Wheel body for a school robot; pupils push it on and pull it off by hand. Datum: the wheel's middle plane, Z outward.

- Shaft: 5.4 mm round, 3.7 across flats, its end at z -9. The flats begin at z -16, where the gearbox's collar ends.
- Tyre: rubber, 65 mm outside. Its beads have a free bore of 48.4 mm and outer faces at z ±11, and its sides a free bore of 51.8 mm beyond them. It must be held by its stretch alone.
- Two screw heads on the frame reach z -14.35, at 19 to 25 mm from the axis.
- Loads: 0.39 N m, 4 N of weight, and 4 N sideways at the tread.
- Pulling it off should take between 30 and 100 N.
- 8,000 a year.

The flats can carry the torque, so only a light grip is needed along the shaft. The socket is 6.5 mm deep with 0.05 mm of play. At its bottom six ribs, 0.2 mm wide, are crushed by the shaft. I expect 40 to 90 N from them, to be tested. ABS yields there without cracking, and it moulds well at 8,000 a year.

The tyre's bed is 49.6 mm across, 0.6 a side over the bead, between lips 53 mm across and 1.5 mm thick. Two slides in the mould form it. The rim's back is at z -12.5, 1.85 mm from the screw heads.

Five tapered spokes, 2.4 mm thick, join the barrel to a sunken hub. From there a column runs back to z -15.5 to reach the shaft and stops 0.5 mm short of the collar. Five ribs brace it against the side force, and a 3.6 mm core hollows it.

The model, in build123d:

```python
"""Rim."""

from math import cos, hypot, pi, radians, sin, tan
from build123d import *

TRACK = 178
DRAFT, BORE_DRAFT = 1, 0.5
ON_BASE = (Align.CENTER, Align.CENTER, Align.MIN)
BODY_W = 146
SHEET = 2
CASE_T = 18.6
LEAD_IN = 0.3
END_PLAY = 0.1
SHAFT_D = 5.4
SHAFT_FLATS = 3.7
SHAFT_OUT = 9
SHAFT_END = CASE_T / 2 + SHAFT_OUT
RIM_R, RIM_W, LIP_R = 26.5, 25, 25
LIP_T, SEAT_R, BARREL_R = 1.5, 24.8, 23.2
BOWL, LEDGE = (21.6, 9.3), (20.4, 7.4)
SPOKES, SPOKE_TIP_W, SPOKE_ROOT_R, SPOKE_FILLET, SPOKE_T = 5, 5.6, 10, 3, 2.4
DISH_TOP, DISH_FLOOR, DISH_T = (9, 10.9), (7.6, 5.5), 1.6
HUB_CAP_R, HUB_CAP_Z, DIMPLE_AT, DIMPLE_R, STUD_AT, STUD_D = 4.6, 8.5, 13.4, 0.9, 6.2, 1.2
COLUMN_R, COLUMN_CORE_D, SOCKET_L, SOCKET_PLAY = 4.1, 3.6, 6.5, 0.05
CRUSH_W, CRUSH_L, CRUSH_X, CRUSH_GRIP = 0.2, 3, 1, 0.15  # only six crush ribs in the socket grip the shaft, so a hand pulls the wheel off
GUSSET_T, GUSSET_L = 1, 10  # five ribs brace the hub column
CASE_Y = BODY_W / 2 - SHEET - CASE_T / 2
WHEEL_Z = TRACK / 2 - CASE_Y  # middle of the wheel from the joint face of the case


def cone(d, z0, z1, draft=DRAFT, mode=Mode.ADD):
    """A drafted boss or core, d across at z0 and narrowing toward z1."""
    with Locations(Location((0, 0, z0), (0 if z1 > z0 else 180, 0, 0))):
        Cone(d / 2, d / 2 - abs(z1 - z0) * tan(radians(draft)), abs(z1 - z0), align=ON_BASE, mode=mode)


def flatted(r, flat):
    """A circle with two flats, at +Y and -Y."""
    with BuildSketch(mode=Mode.PRIVATE) as section:
        Circle(r)
        Rectangle(3 * r, 2 * flat, mode=Mode.INTERSECT)
    return section.sketch


def spoke_face(r):
    """Height of the spokes' outer face at radius r."""
    return DISH_TOP[1] + (BOWL[1] - DISH_TOP[1]) * (r - DISH_TOP[0]) / (BOWL[0] - DISH_TOP[0])


face, mouth = RIM_W / 2, SHAFT_END - WHEEL_Z - SOCKET_L
back, web = DISH_FLOOR[1] - DISH_T, DISH_TOP[0] + DISH_T
with BuildSketch() as star:
    with BuildLine():
        root = (SPOKE_ROOT_R * cos(pi / SPOKES), SPOKE_ROOT_R * sin(pi / SPOKES))
        spoke = [Vector(BARREL_R, -SPOKE_TIP_W / 2), Vector(BARREL_R, SPOKE_TIP_W / 2), Vector(root)]
        Polyline(*[p.rotate(Axis.Z, 360 * k / SPOKES) for k in range(SPOKES) for p in spoke], close=True)
    make_face()
    fillet([v for v in star.vertices() if hypot(v.X, v.Y) < DIMPLE_AT], SPOKE_FILLET)
with BuildPart() as spider:
    with BuildSketch(Plane.XZ):
        Polygon((0, back), (DISH_FLOOR[0] + DISH_T, back), (web, spoke_face(web) - SPOKE_T), (BARREL_R - 1, spoke_face(BARREL_R - 1) - SPOKE_T),
                (BARREL_R - 1, spoke_face(BARREL_R - 1)), DISH_TOP, DISH_FLOOR, (HUB_CAP_R + LEAD_IN, DISH_FLOOR[1]),
                (HUB_CAP_R, HUB_CAP_Z), (0, HUB_CAP_Z), align=None)
    revolve(axis=Axis.Z)
    extrude(star.sketch, amount=face, dir=(0, 0, 1), taper=DRAFT, mode=Mode.INTERSECT)
with BuildPart() as gusset:
    with BuildSketch(Plane.YZ.offset(COLUMN_R - 1)):
        Polygon((-GUSSET_T / 2, back - GUSSET_L), (GUSSET_T / 2, back - GUSSET_L), (GUSSET_T / 2 + END_PLAY, back), (-GUSSET_T / 2 - END_PLAY, back), align=None)
    extrude(amount=DISH_FLOOR[0])
    split(bisect_by=Plane((DISH_TOP[0], 0, back), z_dir=(-GUSSET_L, 0, DISH_TOP[0] - COLUMN_R)))
with BuildPart() as rim:
    with BuildSketch(Plane.XZ) as barrel:
        Polygon((BARREL_R + LEAD_IN, -face), (RIM_R, -face), (RIM_R, LIP_T - face - END_PLAY), (SEAT_R, LIP_T - face), (SEAT_R, face - LIP_T),
                (RIM_R, face - LIP_T + END_PLAY), (RIM_R, face), (LIP_R, face), BOWL, (BOWL[0] - END_PLAY, LEDGE[1]), LEDGE,
                (LEDGE[0], LEDGE[1] - LIP_T), (BARREL_R, LEDGE[1] - LIP_T), align=None)
        fillet([v for v in barrel.vertices() if v.Y > face - END_PLAY], LEAD_IN)
    revolve(axis=Axis.Z)
    add(spider.part)
    cone(2 * (COLUMN_R + (back - mouth) * tan(radians(DRAFT))), back, mouth)
    with PolarLocations(0, SPOKES):
        add(gusset.part)
    extrude(Plane.XY.offset(mouth) * flatted((SHAFT_D + SOCKET_PLAY) / 2, (SHAFT_FLATS + SOCKET_PLAY) / 2), amount=SOCKET_L, mode=Mode.SUBTRACT)
    chamfer(rim.faces().sort_by(Axis.Z)[0].inner_wires()[0].edges(), LEAD_IN)
    with BuildSketch(Plane.XY.offset(mouth + SOCKET_L)):
        with GridLocations(2 * CRUSH_X, 0, 2, 1):
            Rectangle(CRUSH_W, SHAFT_FLATS + 1)
        Rectangle(SHAFT_D + 1, CRUSH_W)
        add(flatted((SHAFT_D - CRUSH_GRIP) / 2, (SHAFT_FLATS - CRUSH_GRIP) / 2), mode=Mode.SUBTRACT)
    extrude(amount=-CRUSH_L)
    cone(COLUMN_CORE_D, mouth, HUB_CAP_Z - DISH_T, BORE_DRAFT, Mode.SUBTRACT)
    with PolarLocations(DIMPLE_AT, SPOKES):
        cone(4 * DIMPLE_R, spoke_face(DIMPLE_AT) + DIMPLE_R, spoke_face(DIMPLE_AT) - DIMPLE_R / 2, 45, Mode.SUBTRACT)
    with PolarLocations(STUD_AT, SPOKES, 180 / SPOKES):
        cone(STUD_D, DISH_FLOOR[1], DISH_FLOOR[1] + STUD_D / 2, 10 * DRAFT)

result = rim.part
```
